Small cap wanted for the input side of a robot wrist's strain wave gear. It closes the grease room and holds the input shaft's bearing. Datum: the gear ring's outer face, z outward; mm.

- **Housing:** Ø60 H7 bore round the gear ring, going on to z 3.5.
- **Gear ring:** Ø60; twelve M3 on Ø54 from 15° clamp cap and ring together. Seal against it with a 46 × 1 O-ring.
- **Wave generator:** Ø41, spins with its face at z −0.3.
- **Bearing:** 8 × 16 × 4, sealed by two contact lips, which keep the grease in at the shaft; outer face at z 5. It takes the generator's thrust in both directions. The shaft is Ø10 behind it.
- **Belt pulley:** a Ø32 flange starts at z 6.5; its Ø10.5 hub reaches in to the bearing.

Grease is filled through this cap, on the side away from the belt, which runs toward −x. The belt pulls with some 70 N at peak. Quantity: 1,000 a year.

Only 6.5 mm lies between gear and pulley, so the cap is a thin disc with the bearing sunk into it. It is turned from 6061-T6, with spigot and bearing seat in one chucking so that the shaft runs true to the gear.

The rim is Ø60 and 3 mm thick, and centres in the housing. A Ø47 middle rises to z 6, which leaves 0.5 mm to the pulley and room for the M3 heads round it.

The bearing sits between a 0.8 mm lip, open to Ø13.5, and a thin retaining ring in a groove. It therefore holds thrust both ways without a cover plate.

On the gear side a 0.8 mm recess takes the O-ring. It is milled round the central boss, whose face is set back 0.2 mm and so clears the wave generator by 0.5 mm.

An M4 hole 20 mm off the axis, on the side away from the belt, takes the grease.

The model, in CadQuery:

```python
"""Bend cap. z runs outward as in the brief, but the gear ring's outer face lies at z = 47."""

import cadquery as cq

PLAY, PRESS = 0.04, 0.01  # play comes off a spigot in its H7 bore; a bearing's seats are tight by the press
CLEAR = {3: 3.4, 4: 4.5, 5: 5.5, 6: 6.6, 8: 9, 10: 11, 12: 13, 16: 18}
GLAND_WIDTH = 1.25
GLAND_DEPTH = 0.8
WAVE_17 = {"spline": 60, "width": 6.5, "circle": 54, "screws": 12, "depth": 21.5}
PULLEY_Y = 52

BEND_OUTPUT_Y = 19
BEND_SPLINE_Y = BEND_OUTPUT_Y + WAVE_17["depth"]
BEND_CAP_Y = BEND_SPLINE_Y + WAVE_17["width"]
INPUT_BEARING = (8, 16, 4)
BEND_RING, BEND_CAP_THICK, BEND_INLET = 46, 3, (20, 0)  # the O-ring's bore, the rim's thickness, the grease inlet's place
BEND_GLAND = BEND_RING + 2 * GLAND_WIDTH
INPUT_BEARING_Y, BEND_CAP_BOSS = PULLEY_Y - INPUT_BEARING[2], 22
INPUT_RING = (INPUT_BEARING[1], 16.6, 0.46, 0.85, 2)  # bore, groove, thick, how far it stands into the bore, gap

edge = 0.2
rim_top = BEND_CAP_Y + BEND_CAP_THICK
top = PULLEY_Y + 1
rim_r = (WAVE_17["spline"] - PLAY / 2) / 2
hub_r = 47 / 2
bore_r = 13.5 / 2
seat_r = (INPUT_BEARING[1] - PRESS) / 2


def level(z):
    return cq.Workplane("XY", origin=(0, 0, z))


# The corners (radius, z) of stepped diameters, with the outer corners chamfered.
piece = (
    cq.Workplane("XZ")
    .polyline([
        (bore_r, BEND_CAP_Y),
        (rim_r - edge, BEND_CAP_Y),
        (rim_r, BEND_CAP_Y + edge),
        (rim_r, rim_top - edge),
        (rim_r - edge, rim_top),
        (hub_r, rim_top),
        (hub_r, top - edge),
        (hub_r - edge, top),
        (seat_r + edge, top),
        (seat_r, top - edge),
        (seat_r, INPUT_BEARING_Y),
        (bore_r + edge, INPUT_BEARING_Y),
        (bore_r, INPUT_BEARING_Y - edge),
    ])
    .close()
    .revolve(360, (0, 0, 0), (0, 1, 0))
)

# input ring's groove
piece = piece.cut(level(PULLEY_Y - 0.1).circle(INPUT_RING[1] / 2).extrude(0.6))

# boss face
piece = piece.cut(level(BEND_CAP_Y).circle((BEND_CAP_BOSS + 0.5) / 2).extrude(0.2))

# O-ring recess
piece = piece.cut(
    level(BEND_CAP_Y).circle(BEND_GLAND / 2).circle(BEND_CAP_BOSS / 2).extrude(GLAND_DEPTH)
)

# screw holes
piece = piece.cut(
    level(rim_top)
    .polarArray(WAVE_17["circle"] / 2, 180 / WAVE_17["screws"], 360, WAVE_17["screws"])
    .circle(CLEAR[3] / 2)
    .extrude(-4)
)

# grease inlet
piece = piece.cut(level(top).center(*BEND_INLET).circle(4 / 2).extrude(-7))

result = piece
```
